- Job: the forearm of a heavy six-axis arm. It joins elbow to wrist and carries four motors. 60 a year.
- Datum: wrist shaft line, under the elbow axis; x to the wrist, y left, z up.
- Elbow axis: x 0, z 55. Reducer on the right at y −205, in its own oil: body Ø380, 90 deep, twenty M16 on Ø415. Its motor on the left at y 92: pilot Ø180, four M12 on Ø215.
- Rear, x −350: motor plate, eight M10 at y ±76, z ±75 and y ±36, z ±240.
- Shaft bearings at x −212: Ø95 × 18 at z 0, Ø80 × 16 at z ±150. Gears behind them run in oil; the shafts ahead run dry.
- Front, x 505: Ø230 spigot, thirty M10 on Ø258.
- Also carried: two Ø8 dowels for the motor plate, at y −54, z −75 and y 54, z 75; on the left pad, round the elbow motor, a pressurised hood for explosive atmospheres, with a gasket 298 × 288 and eight M6; a conduit holder on two M8 at x 210 and 314, y −85, z 192; the elbow's M8 zero gauge at x 108, z −177.
- End stops: a pad on the link arm (the link before this one), 50 wide and 256 mm from the elbow axis, meets 52 mm thick buffers on this part just past both ends of travel. Seen from the elbow axis, the pad stands 80° above x at one end of travel and 36° below it at the other; between the two it passes round the rear.
- Loads: 5 kNm static bending at the front, 17.5 kNm peak at the elbow.
- Weight here loads the shoulder drive.

Low weight and many closed rooms point to a cored aluminium casting. A356 in T6 suits sand moulds at 60 a year.

The body changes with what it holds. At the rear it is 520 high and 190 wide, for three shafts one above the other. At the front it is a round tube of 276, to match the wrist's screw circle. Walls are 11 mm. Near the front the tube's section modulus is about 584,000 mm³, so 5 kNm gives about 9 MPa. Stiffness and casting thickness set the wall, not strength.

A 26 mm bulkhead at x −212 holds all three bearings and parts the oily gear case from the dry tunnel. A lip seal in its central boss closes the gap round the tube.

A drum of radius 226 on the right takes the elbow reducer, with a floor and shaft seal behind it. The left pad is 26 thick for the motor's threads. Cast lugs beside the drum carry the elbow's stop buffers.

The part in CadQuery (millimetres):

```python
"""Forearm."""

import math
import cadquery as cq


def facing_x(x, y=0, z=0, way=1):
    return cq.Plane((x, y, z), (0, 1, 0), (way, 0, 0))


def facing_y(y, x=0, z=0, way=1):
    return cq.Plane((x, y, z), (1, 0, 0), (0, way, 0))


def facing_z(z, x=0, y=0, way=1):
    return cq.Plane((x, y, z), (1, 0, 0), (0, 0, way))


def lifted(at, by):
    """The plane at, moved along its normal."""
    return cq.Plane(at.toWorldCoords((0, 0, by)), at.xDir, at.zDir)


def polar(radius, angle, about=(0, 0)):
    return about[0] + radius * math.cos(math.radians(angle)), about[1] + radius * math.sin(math.radians(angle))


def radial(at, radius, angle, height=0):
    """The plane that touches a cylinder about the normal of at."""
    return cq.Plane(at.toWorldCoords((*polar(radius, angle), height)), at.zDir,
                    at.toWorldCoords((*polar(1, angle), 0)) - at.origin)


def tangential(at, radius, angle, height, way):
    """The plane that looks round the normal of at, forward (1) or back (-1): a stop face."""
    return cq.Plane(radial(at, radius, angle, height).origin, at.zDir, radial(at, 1, angle + 90 * way).zDir)


def circle_of(count, diameter, start=0, about=(0, 0)):
    return [polar(diameter / 2, start + 360 * k / count, about) for k in range(count)]


def corners(x, y, about=(0, 0)):
    return [(about[0] + i * x, about[1] + j * y) for i, j in ((1, -1), (1, 1), (-1, 1), (-1, -1))]


def grown(points, by):
    """A counter-clockwise outline with square corners, moved outward."""
    side = lambda a, b: (b > a) - (b < a)
    return [(p[0] + by * side(a[1], b[1]), p[1] - by * side(a[0], b[0]))
            for a, p, b in zip(points[-1:] + points[:-1], points, points[1:] + points[:1])]


CENTRE = [(0, 0)]
COARSE = {6: 1, 8: 1.25, 10: 1.5, 12: 1.75, 16: 2}
DRILL_POINT = 118

A4_DROP = 55
TIGHT = 0.03
LEAD_IN = 1
PILOT_DEPTH = 5
DRAFT = 1.5
LEAN = math.tan(math.radians(DRAFT))
PLUG_D = 16
ELBOW_FLANGE_D, ELBOW_BODY_D, ELBOW_TOP, ELBOW_SINK = 450, 380, 62, 90
ELBOW_RING = circle_of(20, 415, 9)
WRIST_RING = circle_of(30, 258, 6)
BIG_MOTOR_PILOT_D, BIG_MOTOR_HOLES = 180, circle_of(4, 215, 45)
MOTOR_PILOT = 4
HOLDER_SPOTS = [(0, -52), (0, 52)]
CUP_FACE_Y = -262
ARM_BACK, ARM_FRONT, ARM_WALL = -350, 505, 11
ARM_ROWS = [(ARM_BACK, -260, 260, 95, 5), (-250, -249, 263, 95, 5), (-170, -210, 264, 86, 4.6), (-60, -178, 240, 83, 4),
            (100, -160, 212, 86, 3.2), (230, -160, 188, 112, 2.5), (370, -150, 158, 133, 2.1), (ARM_FRONT, -138, 138, 138, 2)]
A3_SEAT_Y, A3_DRUM_R = CUP_FACE_Y - PILOT_DEPTH + ELBOW_TOP, 226
A3_SEAT = facing_y(A3_SEAT_Y, 0, A4_DROP, -1)
A3_PAD = facing_y(92, 0, A4_DROP)
A3_PAD_T = 26
MOTOR_PITCH = 150
ARM_BACK_FACE, ARM_FRONT_FACE = facing_x(ARM_BACK, way=-1), facing_x(ARM_FRONT)
MOTOR_SPOTS = [(0, -MOTOR_PITCH), (0, 0), (0, MOTOR_PITCH)]  # A4 above, A5, A6 below
ADAPTER_SPIGOT_D = 230
BULKHEAD_X, BULKHEAD_T, BACK_WALL, GEAR_WAY_D = -212, 26, 28, 162
PORT_FACE, PORT_SIZE = facing_y(128, 268, 8), (60, 108)  # inspection opening
ARM_HOLDER = cq.Plane((262, -85, 192), (0, 1, 0), (0, 0, 1))
A3_STOP_R, A3_STOPS = 256, [(-16, -1), (60, 1)]  # radius; angle and sense of each stop face
A3_FLOOR_Y, ELBOW_SEAL = A3_SEAT_Y + ELBOW_SINK + 7, (38, 62, 8)
ARM_PLUGS = [facing_y(y, x, z) for x, y, z in ((-292, 98, -200), (262, 98, 125), (262, 106, -95))]
A3_PLUGS = [radial(A3_SEAT, A3_DRUM_R + 1.5, a, -58) for a in (144, -144)]  # filler and drain
CASE_FILLER = facing_z(263, -290)  # of the rear gear case
BULKHEAD = facing_x(BULKHEAD_X, way=-1)
TUBE_SEAL, BULKHEAD_SEAL_X, SEAL_BOSS = (60, 80, 8), -188, (110, 12)  # keeps the gear case's oil out of the shaft tunnel; its boss: diameter, height
SHOULDER, SHOULDER_Y = [(165, 170), (90, 226, 150), (-10, 248, 500), (-155, 264, 12), (-160, 170)], 70  # the ridge over the A3 hood: x and z
ELBOW_LUG, ELBOW_LUG_Y, ELBOW_LUG_T = [(-38, -105), (35, -248, 20), (100, -205, 50), (127, -105)], -45, 40  # under A3: x and z; its root lies in the drum's floor
PINION_SEATS = [facing_x(BULKHEAD_X, 0, z, -1) for z in (MOTOR_PITCH, -MOTOR_PITCH)]
BALL_6010 = (50, 80, 16)
BALL_6012 = (60, 95, 18)
A3_MASTERING = 115
GAUGE_EAR = (14, 9)
A3_GAUGE = facing_y(A3_SEAT_Y + GAUGE_EAR[1] + 1, *polar(A3_STOP_R, 180 + A3_MASTERING, (0, A4_DROP)))
FLANGE_W = 22
A3_HOOD_SEAT = corners(127, 122, (-23, 0))


def outline(points, at):
    """Draws corners (x, y), or (x, y, radius) where they are rounded, on the plane at."""
    sketch = cq.Workplane(at)
    for k, (before, p, after) in enumerate(zip(points[-1:] + points[:-1], points, points[1:] + points[:1])):
        c = cq.Vector(p[0], p[1])
        turn = [c]
        if len(p) == 3:
            a, b = ((cq.Vector(q[0], q[1]) - c).normalized() for q in (before, after))
            half = a.getAngle(b) / 2
            turn = [c + a * (p[2] / math.tan(half)), c + (a + b).normalized() * (p[2] / math.sin(half) - p[2]),
                    c + b * (p[2] / math.tan(half))]
        turn = [(v.x, v.y) for v in turn]
        sketch = sketch.lineTo(*turn[0]) if k else sketch.moveTo(*turn[0])
        if len(turn) == 3:
            sketch = sketch.threePointArc(turn[1], turn[2])
    return sketch.close()


def rounded(points, radius, at):
    return outline([(*p, radius) for p in points], at)


def oblong(x0, r0, x1, r1, at):
    """Two circles on the x axis and the tangents between them."""
    a = math.degrees(math.acos((r0 - r1) / (x1 - x0)))
    near, far = [polar(r0, t, (x0, 0)) for t in (a, 180, -a)], [polar(r1, t, (x1, 0)) for t in (-a, 0, a)]
    return (cq.Workplane(at).moveTo(*near[0]).threePointArc(near[1], near[2])
            .lineTo(*far[0]).threePointArc(far[1], far[2]).close())


def oval(size, at, by=0):
    return cq.Workplane(at).ellipse(size[0] / 2 + by, size[1] / 2 + by)


def turned(profile, at):
    """Revolves corners (radius, height) about the normal of at."""
    half = cq.Plane(at.origin, at.xDir, at.yDir * -1)
    return outline(profile, half).revolve(360, (0, 0, 0), (0, 1, 0))


def disc(diameter, at, z0, z1):
    return cq.Workplane(lifted(at, z0)).circle(diameter / 2).extrude(z1 - z0)


def lofted(*sketches):
    return cq.Workplane(obj=cq.Solid.makeLoft([s.val() for s in sketches], True))


def pad(points, radius, at, depth):
    """A cast pad with that top, which widens by the draft as it goes down into the body."""
    return lofted(rounded(points, radius, at),
                  rounded(grown(points, depth * LEAN), radius + depth * LEAN, lifted(at, -depth)))


def boss(diameter, at, depth, edge=3):
    return turned([(0, 0), (diameter / 2, 0, edge), (diameter / 2 + depth * LEAN, -depth), (0, -depth)], at)


def gauge_ear(at, centre, root_r):
    """A cast ear round a gauge's thread, which grows out of a drum about that centre."""
    inward = cq.Vector(centre[0], at.origin.y, centre[1]) - at.origin
    root = inward.Length - root_r
    face = cq.Plane(at.origin, inward, at.zDir)
    ear = oblong(0, GAUGE_EAR[0], root + 10, GAUGE_EAR[0] + 8, face).extrude(-GAUGE_EAR[1])
    return ear.intersect(cq.Workplane(face).rect(2 * (root + 6), 80).extrude(-GAUGE_EAR[1]))


def seat(diameter, at, depth):
    """A bored seat with its lead-in."""
    r = diameter / 2
    return turned([(0, 0), (r + LEAD_IN, 0), (r, -LEAD_IN), (r, -depth), (0, -depth)], at)


def holes(at, spots, d, depth, kind="tap", blind=True):
    """Drills for holes that go into a face; a blind hole ends in the drill's point. The depth of a tapped hole is that of its thread."""
    r = d / 2
    if blind:
        profile = [(0, 1), (r, 1), (r, -depth)]
        core, drill_depth = r, depth
        if kind == "tap":
            core, drill_depth = r - COARSE[d] / 2, depth + 3 * COARSE[d]
            profile += [(core, -depth), (core, -drill_depth)]
        profile.append((0, -drill_depth - core / math.tan(math.radians(DRILL_POINT / 2))))
    else:
        profile = [(0, 1), (r, 1), (r, -depth - 1), (0, -depth - 1)]
    drill = turned(profile, facing_z(0)).val()
    return [drill.moved(at.location * cq.Location((x, y, 0))) for x, y in spots]


def section(x, y0, y1, high, power):
    """The outline across x: y0 to y1 wide at the parting, high to each side of it. power: 2 an ellipse, 6 nearly square."""
    y, half, edges = (y0 + y1) / 2, (y1 - y0) / 2, []
    lean, turns = LEAN * high * min(power - 2, 1), [k * math.pi / 400 for k in range(401)]
    rise = [math.sin(t) ** (2 / power) if 0 < k < 400 else 0 for k, t in enumerate(turns)]
    for z in (high, -high):
        fine = [cq.Vector(x, y + (half - lean * r) * math.copysign(abs(math.cos(t)) ** (2 / power), math.cos(t)), z * r)
                for t, r in zip(turns, rise)]
        run = [0]
        for a, b in zip(fine, fine[1:]):
            run.append(run[-1] + (b - a).Length)
        points = [fine[0]]
        for k in range(1, 16):
            s = run[-1] * k / 16
            i = sum(r <= s for r in run) - 1
            points.append(fine[i] + (fine[i + 1] - fine[i]) * ((s - run[i]) / (run[i + 1] - run[i])))
        points.append(fine[-1])
        ways = [cq.Vector(0, -LEAN * high, way * z).normalized() * (run[-1] / 16) for way in (1, -1)]
        edges.append(cq.Edge.makeSpline(points, tangents=ways, parameters=list(range(17)), scale=False))
    return cq.Wire.assembleEdges(edges)


def sculpted(rows, count=18):
    """A smooth body through rows, lofted at even steps on curves that never overshoot them."""
    rates = [[(v - u) / (b[0] - a[0]) for u, v in zip(a, b)] for a, b in zip(rows, rows[1:])]
    slopes = [rates[0], *([2 * p * q / (p + q) if p * q > 0 else 0 for p, q in zip(a, b)] for a, b in zip(rates, rates[1:])), rates[-1]]
    wires = []
    for i in range(count):
        x = rows[0][0] + (rows[-1][0] - rows[0][0]) * i / (count - 1)
        k = min(sum(r[0] <= x for r in rows), len(rows) - 1) - 1
        h = rows[k + 1][0] - rows[k][0]
        t = (x - rows[k][0]) / h
        wires.append(section(*((1 + 2 * t) * (1 - t) ** 2 * a + t * (1 - t) ** 2 * h * p + t * t * (3 - 2 * t) * b + t * t * (t - 1) * h * q
                               for a, b, p, q in zip(rows[k], rows[k + 1], slopes[k], slopes[k + 1]))))
    return cq.Workplane(obj=cq.Solid.makeLoft(wires).moved(cq.Plane.named("XZ").location))


def forearm_shoulder():
    root = outline(SHOULDER, "XZ").val()
    top = root.offset2D(-SHOULDER_Y * math.tan(math.radians(2 * DRAFT)), "intersection")[0]
    shoulder = cq.Workplane(obj=cq.Solid.makeLoft([root, top.moved(cq.Location((0, SHOULDER_Y, 0)))], True))
    return shoulder.faces(">Y").edges("not <Z").fillet(6)


def forearm_skin():
    skin = (
        sculpted(ARM_ROWS)
        .union(turned([(0, 0), (A3_DRUM_R, 0), (A3_DRUM_R + 2, -85, 40), (150, -175), (0, -175)], A3_SEAT))
        .union(pad(grown(A3_HOOD_SEAT, FLANGE_W + 2), 20, A3_PAD, 80))
        .union(forearm_shoulder())
        .union(lofted(oval(PORT_SIZE, PORT_FACE, 10), oval(PORT_SIZE, lifted(PORT_FACE, -40), 22)))
    )
    for plug, diameter in zip(ARM_PLUGS, (56, 32, 32)):
        skin = skin.union(boss(diameter, plug, 50, 5))
    for angle, way in A3_STOPS:
        lug = [polar(A3_DRUM_R - 30, angle), polar(A3_STOP_R + 23.5, angle),
               polar(A3_STOP_R + 23.5, angle - 12 * way), polar(A3_DRUM_R - 30, angle - 20 * way)]
        skin = skin.union(outline(lug, lifted(A3_SEAT, 47)).extrude(A3_SEAT_Y - 47))
    skin = skin.cut(disc(ELBOW_FLANGE_D + 10, A3_SEAT, 0, 60))
    x, y, z = ARM_HOLDER.origin.toTuple()
    return (
        skin
        .union(rounded(corners(68, 50, (x, z - 50)), 4, facing_y(0, way=-1)).extrude(25 - y))
        .union(outline(ELBOW_LUG, facing_y(ELBOW_LUG_Y, way=-1)).extrude(ELBOW_LUG_T))
        .union(gauge_ear(A3_GAUGE, (0, A4_DROP), A3_DRUM_R))
    )


def forearm_rooms():
    """The gear case behind the bulkhead, the dry shaft tunnel before it, and the room of the A3 reducer"""
    bore = ELBOW_BODY_D / 2 - 3
    rooms = sculpted([(x, low + ARM_WALL, high - ARM_WALL, half - ARM_WALL, n) for x, low, high, half, n in ARM_ROWS])
    for x, length in ((ARM_BACK - 1, BACK_WALL + 1), (BULKHEAD_X, BULKHEAD_T), (ARM_FRONT - 40, 41)):
        rooms = rooms.cut(disc(800, facing_x(x), 0, length))
    rooms = rooms.cut(rounded(grown(A3_HOOD_SEAT, FLANGE_W), 20, lifted(A3_PAD, -A3_PAD_T)).extrude(60))
    for _, z in MOTOR_SPOTS:
        rooms = rooms.union(disc(GEAR_WAY_D, facing_x(ARM_BACK, 0, z), -20, BACK_WALL + 2))
    return (
        rooms
        .cut(disc(SEAL_BOSS[0], facing_x(BULKHEAD_X), 0, BULKHEAD_T + SEAL_BOSS[1]))
        .union(disc(TUBE_SEAL[1] - 8, facing_x(BULKHEAD_X), -2, BULKHEAD_T + SEAL_BOSS[1] + 2))
        .union(disc(ADAPTER_SPIGOT_D - 10, ARM_FRONT_FACE, -42, 20))
        .union(disc(BIG_MOTOR_PILOT_D - 6, A3_PAD, -A3_PAD_T - 2, 20))
        .union(turned([(0, 20), (bore, 20), (bore, -24), (bore + 6, -30), (bore + 6, A3_SEAT_Y - A3_FLOOR_Y, 5),
                       (0, A3_SEAT_Y - A3_FLOOR_Y)], A3_SEAT))
        .union(disc(ELBOW_SEAL[1] - 8, facing_y(0, 0, A4_DROP), A3_FLOOR_Y - 2, -50))
        .union(oval(PORT_SIZE, lifted(PORT_FACE, 20), -6).extrude(-75))
    )


arm = (
    forearm_skin()
    .cut(forearm_rooms())
    .cut(seat(ELBOW_BODY_D, A3_SEAT, 30))
    .cut(seat(ELBOW_SEAL[1], facing_y(A3_FLOOR_Y, 0, A4_DROP, -1), ELBOW_SEAL[2] + 1))
    .cut(seat(BIG_MOTOR_PILOT_D, A3_PAD, MOTOR_PILOT + 2))
    .cut(seat(ADAPTER_SPIGOT_D, ARM_FRONT_FACE, 8))
    .cut(seat(BALL_6012[1] - TIGHT, BULKHEAD, BALL_6012[2]))
    .cut(disc(BALL_6012[1] - 8, facing_x(0), BULKHEAD_X, BULKHEAD_SEAL_X))
    .cut(seat(TUBE_SEAL[1], facing_x(BULKHEAD_SEAL_X, way=-1), TUBE_SEAL[2] + 1))
)
for at in PINION_SEATS:
    arm = arm.cut(seat(BALL_6010[1] - TIGHT, at, BALL_6010[2]))
    arm = arm.cut(disc(BALL_6010[1] - 10, at, -BALL_6010[2] - 2, 0))

drills = [
    *holes(A3_SEAT, ELBOW_RING, 16, 36),
    *holes(A3_PAD, BIG_MOTOR_HOLES, 12, A3_PAD_T, blind=False),
    *holes(A3_PAD, corners(136, 131, (-23, 0)) + [(116, 0), (-162, 0), (-23, 134), (-23, -134)], 6, 11),
    *holes(ARM_BACK_FACE, corners(76, 75) + corners(36, 240), 10, 18),
    *holes(ARM_BACK_FACE, [(-54, 75), (54, -75)], 8, 12, "ream"),
    *holes(ARM_FRONT_FACE, WRIST_RING, 10, 25),
    *holes(ARM_HOLDER, HOLDER_SPOTS, 8, 14),
    *holes(BULKHEAD, circle_of(2, 108), 6, 13),
    *holes(CASE_FILLER, CENTRE, PLUG_D, 15, blind=False),
    *holes(A3_GAUGE, CENTRE, 8, GAUGE_EAR[1], blind=False),
]
for angle, way in A3_STOPS:
    drills += holes(tangential(A3_SEAT, A3_STOP_R, angle, 24, way), CENTRE, 10, 18)
for plug in ARM_PLUGS:
    drills += holes(plug, CENTRE, PLUG_D, 40, blind=False)
for plug in A3_PLUGS:
    drills += holes(plug, CENTRE, PLUG_D, 36, blind=False)

result = arm.cut(cq.Workplane().newObject(drills))
```
